A pendant has one wheel hidden between its two plates, which the wearer's thumb turns at the rim. The axis is 19.3 mm from the centre of the face, whose radius is 27.5 mm, so the wheel has to reach past that edge. It turns on a journal 3.45 mm in diameter and 0.95 mm long, between a 5 mm washer and a 6 mm head, with 0.15 mm of end float wanted. The washer holds it 0.3 mm off the rear plate, which extends to 27 mm from the centre of the face. A nut's side stands 11.1 mm from the axis. A fingertip may press the exposed edge backwards with 10 N. It meets sweat and cloth, and 200 are made yearly.

The wheel must be at least 8.2 mm in radius to reach the edge at all, and less than 11.1 mm to miss the nut. I give it 10.5 mm, so the teeth stand 2.3 mm out and clear the nut by 0.6 mm.

There are 32 teeth, 0.8 mm wide with round tips that are kind to a thumb. They are as wide as the sheet is thick, so the laser can cut the wheel complete from 0.8 mm brass. The bore is reamed to 3.5 mm.

Four windows leave waisted spokes inside a 1.7 mm rim. Pressed at the tooth tips over one spoke, with no help from the rim, 10 N gives about 50 Nmm / 0.15 mm³ = 330 MPa near the waist, so a press test must confirm it. The rear plate also catches the wheel after 0.3 mm.

The part in FreeCAD (millimetres):

```python
"""Rear wheel, drawn about its own axis. The countersunk side, at z = 0, is its front and faces the journal's head."""

import math

import FreeCAD as App
import Part
from FreeCAD import Vector

WHEEL_T = 0.8
BORE_D = 3.5
BORE_EDGE = 0.1  # the bore is countersunk to clear the corner where the journal meets its head
RIM_R, HUB_R, WAIST_R = 6.6, 3.2, 5.4  # the inside of the rim, the hub and the arc between two spokes
CROSSING_FILLET = 0.3
REAR_TEETH, REAR_TIP_R, REAR_ROOT_R, REAR_TOOTH_W = 32, 10.5, 8.3, 0.8

ORIGIN = Vector(0, 0, 0)
AXIS = Vector(0, 0, 1)


def crossing(body):
    """The four windows that leave a clock wheel its waisted spokes."""
    # the corners where the waist's arc meets the rim
    centre = HUB_R + WAIST_R
    x = (centre**2 + RIM_R**2 - WAIST_R**2) / (2 * centre)
    y = math.sqrt(RIM_R**2 - x**2)
    rim = Part.Arc(Vector(x, -y, 0), Vector(RIM_R, 0, 0), Vector(x, y, 0))
    waist = Part.Arc(Vector(x, y, 0), Vector(HUB_R, 0, 0), Vector(x, -y, 0))
    wire = Part.Wire([rim.toShape(), waist.toShape()])
    window = Part.Face(wire).extrude(Vector(0, 0, WHEEL_T))
    corners = [e for e in window.Edges if isinstance(e.Curve, Part.Line)]
    window = window.makeFillet(CROSSING_FILLET, corners)
    for i in range(4):
        body = body.cut(window.rotated(ORIGIN, AXIS, 90 * i))
    return body


# one round-tipped tooth, rooted inside the rim
half_w = REAR_TOOTH_W / 2
shoulder = REAR_TIP_R - half_w
a, b = Vector(RIM_R, -half_w, 0), Vector(shoulder, -half_w, 0)
c, d = Vector(shoulder, half_w, 0), Vector(RIM_R, half_w, 0)
profile = Part.Wire([
    Part.LineSegment(a, b).toShape(),
    Part.Arc(b, Vector(REAR_TIP_R, 0, 0), c).toShape(),
    Part.LineSegment(c, d).toShape(),
    Part.LineSegment(d, a).toShape(),
])
tooth = Part.Face(profile).extrude(Vector(0, 0, WHEEL_T))
teeth = [tooth.rotated(ORIGIN, AXIS, 360 / REAR_TEETH * i) for i in range(REAR_TEETH)]
outline = Part.makeCylinder(REAR_ROOT_R, WHEEL_T).multiFuse(teeth).removeSplitter()

bore = Part.makeCylinder(BORE_D / 2, WHEEL_T)
countersink = Part.makeCone(BORE_D / 2 + BORE_EDGE, BORE_D / 2, BORE_EDGE)

result = crossing(outline).cut(bore).cut(countersink)
Part.show(result)
```
